- Brings the light of two lamps, red and blue, to one pinhole in the side of a speaker.
- Datum: the board's front face, where the housing's wall meets it in line with the pinhole. Distances run inward from the wall, heights up from the board.
- Pinhole: 1 mm across, axis at height 1.25 mm, parallel to the board.
- Lamps: side by side on the board, centred 7.7 mm inward, shining straight up.
- Board: 1 mm thick, with two 1.0 mm holes, 3.2 and 5.5 mm inward.
- A post of the cover, 1.3 mm across, comes down to height 2.15 mm over the second hole.
- Room: 1.2 mm to each side of the axis, up to height 2.9 mm.
- No load but handling; fitted by hand after soldering.
- 100,000 a year.

The light must turn through a right angle and then travel about 7.5 mm. A slanted end at 45° does the turning. In polycarbonate, light is fully reflected beyond about 39°, so the slope needs no coating. Clear PC is injection moulded in a polished mould.

The bar is 1.8 mm wide, to reach over both lamps, and 1.3 high, a little more than the pinhole. It stands 0.8 mm above the board at the lamps, to leave them room, and slopes down slightly so that its end is centred on the pinhole. That end stops 0.2 mm short of the wall.

Two ribbed pegs press into the 1.0 mm holes, so no glue gets near the light. Each has a wider shoulder that stands on the board and sets the height. Over the second peg the top lies less than 0.1 mm under the cover's post, which keeps the pegs from working out.

A solid peg of 1.1 mm would be too tight to fit by hand. It would have to shrink by 0.1 in 1.1 mm, which is 9 %, and polycarbonate yields at about 6 %, so it would jam, shave or crack. Each peg therefore has a core of 0.9 mm, which enters the hole freely, with three ribs along it, 0.2 mm wide and reaching out to 1.1 mm across; only the ribs' crests are crushed, by 0.05 mm each.

The gate is on the end of a peg, away from the light's way.

CAD program (build123d, mm):

```python
"""Light guide."""

from functools import cache
from build123d import *

SIDES = (1, -1)
UP, DOWN = (Align.CENTER, Align.CENTER, Align.MIN), (Align.CENTER, Align.CENTER, Align.MAX)
HEAD_D = 40.5
FACE_Y = -HEAD_D / 2
STRIP_Y = FACE_Y + 7
LAMP_Z = -5.7
LAMP_X, GUIDE_W, GUIDE_H, GUIDE_X, GUIDE_LIFT = -15.7, 1.8, 1.3, -23.2, 0.8  # both lamps lie under a light guide that ends behind the pinhole
GUIDE_PEGS = [(x, LAMP_Z) for x in (-20.2, -17.9)]
GUIDE_PEG_D, GUIDE_CORE_D, GUIDE_RIB_W = 1.1, 0.9, 0.2  # across the ribs' crests; the board's holes crush only these
BOARD_T = 1
USB_H = 2.5
BOARD_TOP = STRIP_Y + USB_H / 2
SMALL_LEAD_IN = 0.2


def across(y):
    """The sketch plane at y, with x and z as its axes; a positive extrusion runs toward -y."""
    return Plane.XZ.offset(-y)


@cache
def make_light_guide():
    """It stands on the board at z = 0. The wall lies at x = -23.4, with +x inward, and the pinhole's axis at y = -5.7. Its slanted end mirrors the light of both lamps along it to the pinhole."""
    low, high, top = BOARD_TOP - STRIP_Y - GUIDE_H / 2, BOARD_TOP - STRIP_Y + GUIDE_H / 2, GUIDE_LIFT + GUIDE_H
    near, far = (LAMP_X - side * (GUIDE_H - SMALL_LEAD_IN) / 2 for side in SIDES)
    with BuildPart() as guide:
        with BuildSketch(across(LAMP_Z)):
            Polygon((GUIDE_X, low), (near - 1, low), (near - 0.5, GUIDE_LIFT), (far, GUIDE_LIFT), (far, GUIDE_LIFT + SMALL_LEAD_IN), (near, top), (GUIDE_X, high), align=None)
        extrude(amount=GUIDE_W / 2, both=True)
        with Locations(*GUIDE_PEGS):
            Cylinder(GUIDE_PEG_D / 2 + SMALL_LEAD_IN, low, align=UP)
            Cylinder(GUIDE_PEG_D / 2, BOARD_T, align=DOWN)
        chamfer(guide.edges().group_by(Axis.Z)[0], SMALL_LEAD_IN)

        # the gaps that leave three ribs on each peg's core
        with BuildSketch():
            with Locations(*GUIDE_PEGS):
                Circle(GUIDE_PEG_D / 2 + 0.1)
                Circle(GUIDE_CORE_D / 2, mode=Mode.SUBTRACT)
                with PolarLocations(GUIDE_PEG_D / 2, 3):
                    Rectangle(GUIDE_PEG_D / 2, GUIDE_RIB_W, mode=Mode.SUBTRACT)
        extrude(amount=-BOARD_T, mode=Mode.SUBTRACT)
    return guide.part


result = make_light_guide()
```
